Two upright walls (100 a year) stand in the base frame of an indoor wheeled robot, with its battery between them and its body's column above; y runs rearwards from the drive axle, z up from the ground. Each stands on a 3 mm floor plate, top at z 54, with slots of 30.2 × 3.2 mm at y 150 and 420, and meets these mild steel neighbours: a cross beam's rear face (y 86, z 54 to 104), a column plate on top (z 205, y 285 to 445), a castor plate (y 470 to 570, z 100 to 106), a cross tie at y 520 (z 106 to 205), a battery stop (y 203 to 209, z 54 to 94) and a hatch lug (y 597 to 603, z 123 to 173). The rear skin begins at y 603, and the two walls share 1,100 N downwards and 700 N m of pitching, which enter at bolts at y 303 and 427.

All the neighbours are mild steel, so a wall of 3 mm S235 plate can be welded to them. It is laser-cut flat, and two 30 mm tabs drop into the floor's slots, so the wall locates itself before welding.

The top edge runs at z 205 under the column plate, then slopes down to z 104 to meet the beam at its full height. The rear edge stops at y 602, 1 mm short of the skin.

Four windows take out metal. The largest, 190 × 80 mm, lies under the column and leaves a top strip 43 mm high. Each wall takes 350 N m / 0.124 m = 2.8 kN at each bolt, plus 275 N of weight, 33 mm from the window's end. Taken as a cantilever, the strip sees 3,100 × 33 / (3 × 43² / 6) = 111 MPa, under half of the steel's yield. The metal is narrower ahead of the window: 35 mm between its upper front corner and the slope, centred 42 mm from the bolt. A cantilever there would reach yield, with 3,100 × 42 / (3 × 35² / 6) = 213 MPa of bending and 23 MPa of push. But the strip is held at both ends, 199 mm apart, and the far bolt pulls the other way with 2,550 N, so the bending is (3,100 × 42 × 157² − 2,550 × 166 × 33²) / 199² = 69 N m, or 113 MPa. With the push that makes 136 MPa, 58% of yield, so this corner is weaker than the strip. The window's 20 mm radius raises the bending at its edge about 1.5 times, to 193 MPa with the push, which is still under yield.

That holds only if the metal round the window keeps the strip's ends still, and this is not yet shown. The small window ahead leaves just 18 mm under the slope and 20 mm beside the large window, both narrower than the corner. The whole wall, with floor, beam and column plate, needs a finite element calculation before any is cut. If the metal there proves too weak, leave the small window out, which adds only 29 g.

The part in CadQuery (millimetres):

```python
"""Frame wall, drawn flat: x here is the robot's y, y is its height z from the ground, and z is the plate's thickness."""

import cadquery as cq

ANKLE_Y = 365
BASE_REAR = 605
SKIRT_SHEET = 2
FRAME_Z = 51
FRAME_T = 3
WALL_Y = (56, 190)
BRIDGE_Z = 205
FLOOR_Z = FRAME_Z + FRAME_T
WALL_TABS = (150, 420)
TAB_L = 30
BEAM_W = 30
BEAM_H = 50
CASTOR_Y = 520


def rounded(width, height, radius, x=0, y=0):
    return cq.Workplane("XY").center(x, y).rect(width, height).extrude(FRAME_T).edges("|Z").fillet(radius)


start, end, low = WALL_Y[0] + BEAM_W, BASE_REAR - SKIRT_SHEET - 1, FLOOR_Z + BEAM_H
wall = (
    cq.Workplane("XY")
    .polyline([(start, FLOOR_Z), (end, FLOOR_Z), (end, BRIDGE_Z), (WALL_Y[1] + 80, BRIDGE_Z), (WALL_Y[1], low), (start, low)])
    .close()
    .extrude(FRAME_T)
)
tabs = (
    cq.Workplane("XY")
    .pushPoints([(y, (FRAME_Z + FLOOR_Z) / 2) for y in WALL_TABS])
    .rect(TAB_L, FLOOR_Z - FRAME_Z)
    .extrude(FRAME_T)
)
wall = wall.union(tabs)
for window in (rounded(190, 80, 20, ANKLE_Y, 122), rounded(46, 70, 14, CASTOR_Y + 42, 155), rounded(90, 22, 10, CASTOR_Y + 20, 77), rounded(32, 44, 14, WALL_Y[1] + 44, 98)):
    wall = wall.cut(window)

result = wall
```
